- Joins two driven earth rods end to end. Datum: the plane where their end faces meet.
- Each rod has a 5/8-11 UNC 2A thread, 29 mm long from its end face, with a 1.7 mm end chamfer and a 14.29 mm shank beyond.
- The steel end faces must touch before either thread jams, so that hammer blows bypass this part.
- At the top of the string a driving stud with the same thread replaces the upper rod. The underside of its head is 40 mm above the datum.
- It follows a point that opens a 20 mm hole, and must slip through soil in both directions.
- Tightened and held with a pipe wrench.
- Pull: 6.7 kN. Current: 10 kA for 1 s, with under 300 K rise.
- Buried for 30 years against copper-covered rods.
- Quantity: 100,000 a year.

Burial beside copper rules out plain steel, so this is bare aluminium bronze, turned from hollow bar.

The sleeve is 60 mm long, which keeps it 10 mm clear of the stud's head. One thread runs right through, with no wall between the rods. A 2 mm counterbore at each mouth shortens it to 56 mm, while the two rods bring 58 mm, so the end faces meet first. Each rod still engages over about 26 mm.

At 22 mm across, the wall outside the thread is 3 mm. The section under the knurls is 168 mm², so 6.7 kN gives 40 MPa. Both ends taper to 18.5 mm over 7 mm, blended into the body, so the sleeve enters the 20 mm hole without a step. The counterbores are 16.2 mm wide and leave a 1.15 mm land, not a knife edge. Two diamond-knurled bands, 8.5 mm wide, give the wrench its grip.

The part in build123d (millimetres):

```python
"""Coupler. A sleeve about its middle, tapped right through."""

from math import cos, pi, radians, tan
from build123d import *

THREAD_D = 15.875
MOUTH_D = 16.2  # lead-in of each inside thread, just clear of the tap
COUPLER_D = 22
COUPLER_L = 60
COUPLER_END_D = 18.5
TAPER_L = 7
TAPER_BLEND = 10
MOUTH_L = 2  # lets the rod ends meet before their run-outs jam
KNURL_D = 22.4  # over the crests
KNURL_W = 8.5
KNURL_GAP = 16  # smooth waist between the two bands
KNURL_DEPTH = 0.4
KNURL_PITCH = 1.6
KNURL_ANGLE = 30
KNURL_Z = (KNURL_GAP + KNURL_W) / 2


def knurled_band():
    """A diamond knurl: vee grooves of both hands."""
    lead = pi * KNURL_D / tan(radians(KNURL_ANGLE))
    teeth = round(pi * KNURL_D * cos(radians(KNURL_ANGLE)) / KNURL_PITCH)
    root, reach = KNURL_D / 2 - KNURL_DEPTH, 1.5 * KNURL_DEPTH
    with BuildPart() as groove:
        with BuildLine():
            path = Helix(lead, KNURL_W + 2, KNURL_D / 2)
        with BuildSketch():
            Polygon((root, 0), (root + reach, -reach), (root + reach, reach), align=None)
        sweep(path=path, is_frenet=True)
    with BuildPart() as band:
        Cylinder(KNURL_D / 2, KNURL_W)
        for hand in (groove.part, groove.part.mirror(Plane.XZ)):
            with Locations((0, 0, -KNURL_W / 2 - 1)), PolarLocations(0, teeth):
                add(hand, mode=Mode.SUBTRACT)
    return band.part


half, band = COUPLER_L / 2, knurled_band()
with BuildPart() as coupler:
    with BuildSketch(Plane.XZ) as outline:
        Polygon((0, 0), (COUPLER_D / 2, 0), (COUPLER_D / 2, half - TAPER_L),
                (COUPLER_END_D / 2, half), (0, half), align=None)
        fillet(outline.vertices().group_by(Axis.Y)[1], TAPER_BLEND)
        mirror(about=Plane.XZ)
    revolve(axis=Axis.Z)
    with Locations((0, 0, KNURL_Z), (0, 0, -KNURL_Z)):
        Cylinder(KNURL_D / 2, KNURL_W, mode=Mode.SUBTRACT)
        add(band)
    with Locations(Plane.XY.offset(half), Plane.YX.offset(half)):
        CounterBoreHole(THREAD_D / 2, MOUTH_D / 2, MOUTH_L)

result = coupler.part
```
